A drone with six folding arms needs a roof over its boards and arm hinges. Take the aircraft's centre at ground level as datum, with y aft and z up, in mm.

- It stands on the frame's screw seats at z 301.3, at (±29, −71) and (±29, 72). The 2.2 mm thread-forming screws come from below.
- Boards reach z 312 and leads z 313.5.
- Arms leave every 60°. Their 25 mm wide roots begin at radius 95 (sides) and 115 (corners), on axes that start there at z 288 and rise outward by 18.5° and 21°, and fold down.
- Sockets face aft within x ±23.5, z 299.3 to 309.8, near y 90.
- A satellite receiver, 27 square, stands up through the roof at (0, 66).
- A status light guide, 4 mm thick, passes at (0, −24).
- Warm air must leave at both sides. A separate panel, 46 mm wide, closes an opening in the nose.
- A top cover, 40 mm wide, is glued on over the receiver and the light guide's hole. Fine screens behind the side vents and a rubber cap in the socket window also keep rain out.
- Below, the roof meets the lower shell at z 263.7, along a rim that rises at 25° toward the arms. The battery, 75 mm wide with its top at z 296, slides in from aft.
- Rain and sun; 3,000 a year.

The shell keeps weather off and carries little load, so it can be thin. I mould it in PC-ABS with 1.5 mm walls. The grade is UV-stabilised, as plain PC-ABS fades and turns brittle in the sun. The mould opens vertically, with slides for the side vents and the socket window.

Six hoods grow out of the body and end just short of the arm roots. They cover the leads behind the hinges and the frame's lugs, except for the lugs' ends, which hold the hinge pins. The hinge pins lie 8 to 9 mm beyond the hoods' tops, so only the arm roots cover them, and only with the arms out. Here the roof misses the brief. Longer hoods would lie over the catches that release the arms, so the hinges themselves must stand rain, with stainless steel pins in nylon lugs. The pins and lugs belong to the arms and the frame, so I ask their designers for these materials. Each hood's end is cut back round its pin to let the arm swing down. The roof's top is at z 316, which leaves 2.5 mm over the boards and about 1 mm over the leads.

Four tapered bosses reach down to the frame's seats, with 1.75 mm pilots for the screws. No screw head shows on the roof or lets water in there. Two long gutters run beside the middle, each backed by a rib so that 1.2 mm of wall remains.

Three gills on each side, 2.2 by 10 mm, let the air out. A bezel frames the sockets. The receiver has a 30 mm square window and the light guide a 5 mm hole.

CAD program (build123d, mm):

```python
"""Upper shell, moulded in UV-stabilised PC-ABS."""

import math
from functools import cache
from build123d import *

WALL, DRAFT = 1.5, 1.0
PILOT = 1.75
BOSS_D = 4.6
ARMS = [0, 60, 120, 180, 240, 300]
SEAM_Z = 288
SEAM_R, RISE = {"side": 95, "corner": 115}, {"side": 18.5, "corner": 21}
PIN_DROP = 6.5
KNUCKLE_R = 4.5
CHINE_Z = 262
HOOD_TOP = 304.6
ROOF_Z = 316
FLANK_X, NOSE_Y = 53, -106.5
HOOD_HALF, HOOD_TAPER, BOWL_SLOPE, BOWL_REACH = 13, 7, 25, 31
WINDOW_HALF = 20.2
GILLS, GILL_Z = [-29, -35.5, -42], 274
STATUS_Y = -24
ROOF_SCREWS = [(x, y) for x in (-29, 29) for y in (-71, 72)]
BAY_HALF = 38
DECK_Z = 298.3
FRAME_WALL = 1.8
PORT_WINDOW = [(-23.5, 299.3), (23.5, 299.3), (23.5, 309.8), (-23.5, 309.8)]


def sin(degrees):
    return math.sin(math.radians(degrees))


def cos(degrees):
    return math.cos(math.radians(degrees))


def tan(degrees):
    return math.tan(math.radians(degrees))


def polar(angle, along, across=0):
    return along * cos(angle) - across * sin(angle), along * sin(angle) + across * cos(angle)


def kind(azimuth):
    return "corner" if azimuth % 180 else "side"


def seam(azimuth):
    """An arm root's frame: on the tube's axis at the fold seam, x outward along the tube."""
    return Rot(0, 0, azimuth) * Pos(SEAM_R[kind(azimuth)], 0, SEAM_Z) * Rot(0, -RISE[kind(azimuth)], 0)


def hinge(azimuth, fold=0):
    return seam(azimuth) * Pos(0, 0, -PIN_DROP) * Rot(0, fold, 0)


def both_sides(half):
    """A counter-clockwise outline from its +x half."""
    return [*half, *((-x, *rest) for x, *rest in reversed(half))]


def outline(corners, plane=Plane.XY, inset=0, radius=0):
    """A face from counter-clockwise corners (x, y) or (x, y, radius), moved inward by inset."""
    flat = [Vector(c[0], c[1]) for c in corners]
    moved = []
    for a, b, c in zip(flat[-1:] + flat, flat, flat[1:] + flat[:1]):
        m, n = (Vector(0, 0, 1).cross(side).normalized() for side in (b - a, c - b))
        moved.append(b + (m + n) * (inset / (1 + m.dot(n))))
    with BuildSketch() as sketch:
        Polygon(*moved, align=None)
        for corner, point in zip(corners, moved):
            if r := corner[2] if len(corner) > 2 else radius:
                fillet(sketch.vertices().sort_by_distance(point)[0], r)
    return plane * sketch.face()


def level(corners, z, inset=0, radius=0):
    return outline(corners, Plane.XY.offset(z), inset, radius)


def oblong(x0, x1, y0, y1):
    return [(x0, y0), (x1, y0), (x1, y1), (x0, y1)]


def centred(width, height, x=0, y=0):
    return oblong(x - width / 2, x + width / 2, y - height / 2, y + height / 2)


def blend(*faces):
    return Solid.make_loft([face.outer_wire() for face in faces], ruled=True)


def block(x0, x1, y0, y1, z0, z1):
    return Solid.make_box(x1 - x0, y1 - y0, z1 - z0, Plane((x0, y0, z0)))


def drafted(corners, z0, z1, radius=0, draft=DRAFT, plane=Plane.XY):
    """A prism that narrows from z0 to z1."""
    return blend(outline(corners, plane.offset(z0), 0, radius), outline(corners, plane.offset(z1), abs(z1 - z0) * tan(draft), radius))


def peg(d, at, way, length, draft=0):
    """A round pin or hole of diameter d at its start, which narrows along its way."""
    plane = Plane(at, z_dir=way)
    return Solid.make_cone(d / 2, d / 2 - length * tan(draft), length, plane) if draft else Solid.make_cylinder(d / 2, length, plane)


def slab(corners, plane, start, end, radius=0):
    return Solid.extrude(outline(corners, plane.offset(start), 0, radius), plane.z_dir * (end - start))


Y = Vector(0, 1, 0)
Z = Vector(0, 0, 1)
CUT, KEEP = Mode.SUBTRACT, Mode.INTERSECT


def hood_edge(azimuth, r, side, radius):
    return (*polar(azimuth, r, side * (HOOD_HALF + (SEAM_R[kind(azimuth)] - r) * tan(HOOD_TAPER))), radius)


STAR = both_sides([
    (25, NOSE_Y, 6), hood_edge(-60, 104, -1, 6), hood_edge(-60, 128, -1, 0), hood_edge(-60, 128, 1, 0), (FLANK_X, -56.5, 16),
    hood_edge(0, FLANK_X, -1, 9), hood_edge(0, 108, -1, 0), hood_edge(0, 108, 1, 0), hood_edge(0, FLANK_X, 1, 9),
    (FLANK_X, 56.5, 16), hood_edge(60, 128, -1, 0), hood_edge(60, 128, 1, 0), hood_edge(60, 100, 1, 5)])


@cache
def star(wall=0):
    """The upper body with its six hoods, up to their flat tops."""
    rows = [(255, -0.2 + wall), (298 - 0.2 * wall, 1 + wall), (302.5 - 0.6 * wall, 2.6 + 0.8 * wall), (HOOD_TOP - wall, 5.5 + 0.3 * wall)]
    return blend(*(level(STAR, z, inset) for z, inset in rows))


@cache
def crown(wall=0):
    foot = both_sides([(23, -104), (40, -91), (50.5, -54), (50.5, 54), (42, 84), (31, 91.5)])
    crease = both_sides([(22.5, -92), (30, -80), (37, -46), (37, 46), (33, 81), (26, 89.5)])
    top = both_sides([(21, -58), (21.5, -52), (22, -40), (22, 40), (21.5, 78), (21, 86)])
    return blend(level(foot, 298.5, 1.6 * wall, 5), level(crease, 313 - wall, 0.5 * wall, 5), level(top, ROOF_Z - wall, 0, 2))


@cache
def bowl(lift=0):
    """All that lies above the body's underside, which rises toward each arm."""
    side, corner = SEAM_R["side"] - BOWL_REACH, SEAM_R["corner"] - BOWL_REACH
    rim = both_sides([(0, -corner / cos(30)), (side, (side / 2 - corner) / cos(30)), (side, (corner - side / 2) / cos(30)), (0, corner / cos(30))])
    rim = rim[:4] + rim[5:7]
    return blend(level(rim, CHINE_Z + lift), level(rim, CHINE_Z + lift + 70, -70 / tan(BOWL_SLOPE)))


@cache
def upper_body(wall=0):
    with BuildPart() as body:
        add(star(wall))
        add(crown(wall))
        add(bowl(1.1 * wall), mode=KEEP)
    return body.part


@cache
def hood_mouth(azimuth):
    """Room for an arm root, open and folded."""
    with BuildPart() as room:
        add(seam(azimuth) * block(-0.3, 40, -17, 17, -25, 30))
        add(hinge(azimuth) * peg(2 * KNUCKLE_R + 0.8, -17 * Y, Y, 34))
        add(hinge(azimuth, 91 + RISE[kind(azimuth)]) * block(0, 20, -17, 17, -KNUCKLE_R - 0.7, 8))
    return room.part


def bay_mouth():
    return drafted(oblong(-BAY_HALF - 0.8, BAY_HALF + 0.8, 45, 110), 250, DECK_Z - FRAME_WALL + 0.2, draft=0.6)


def nose_window():
    return drafted(oblong(-WINDOW_HALF - 0.4, WINDOW_HALF + 0.4, 243, 296.5), 112, 89, draft=0.6, plane=Plane.XZ)


def port_room():
    return drafted(oblong(-24.9, 24.9, 80, 91.6), 290, 311.2, 0.5)


def port_window():
    return slab(PORT_WINDOW, Plane.XZ, -95, -89.5, 1)


def gills(side):
    return [slab(centred(2.2, 10, y, GILL_Z), Plane.YZ, side * 49, side * 56, 1) for y in GILLS]


@cache
def make_upper_shell():
    with BuildPart() as shell:
        add(upper_body())
        add(upper_body(WALL), mode=CUT)
        add(drafted(oblong(-26.5, 26.5, 86, 93.6), 296, 312.8, 1.5))  # bezel round the ports
        add(drafted(oblong(-27, 27, 85.5, 93), ROOF_Z, 296).intersect(upper_body(WALL / 2)))
        add(port_room(), mode=CUT)
        add(bowl(1.1 * WALL + 0.05), mode=KEEP)
        for x in (-33, 33):  # gutters, each backed by a rib
            add(drafted(centred(4.4, 88, x), 312.8, 310.8, 2))
            add(drafted(centred(2, 85, x), 317, 312, 0.8), mode=CUT)
        for x, y in ROOF_SCREWS:
            add(peg(BOSS_D + 0.3, (x, y, 315), -Z, 315 - DECK_Z - 3, DRAFT).intersect(crown(WALL / 2)))
            add(peg(PILOT, (x, y, DECK_Z + 3), Z, 9), mode=CUT)
        add([hood_mouth(azimuth) for azimuth in ARMS], mode=CUT)
        add([bay_mouth(), nose_window()], mode=CUT)
        add(drafted(centred(30, 30, 0, 66), 320, 312, 2), mode=CUT)  # window for the satellite receiver
        add(peg(5, (0, STATUS_Y, ROOF_Z + 1), -Z, 4), mode=CUT)
        add(port_window(), mode=CUT)
        add(gills(-1) + gills(1), mode=CUT)
    return shell.part


result = make_upper_shell()
```
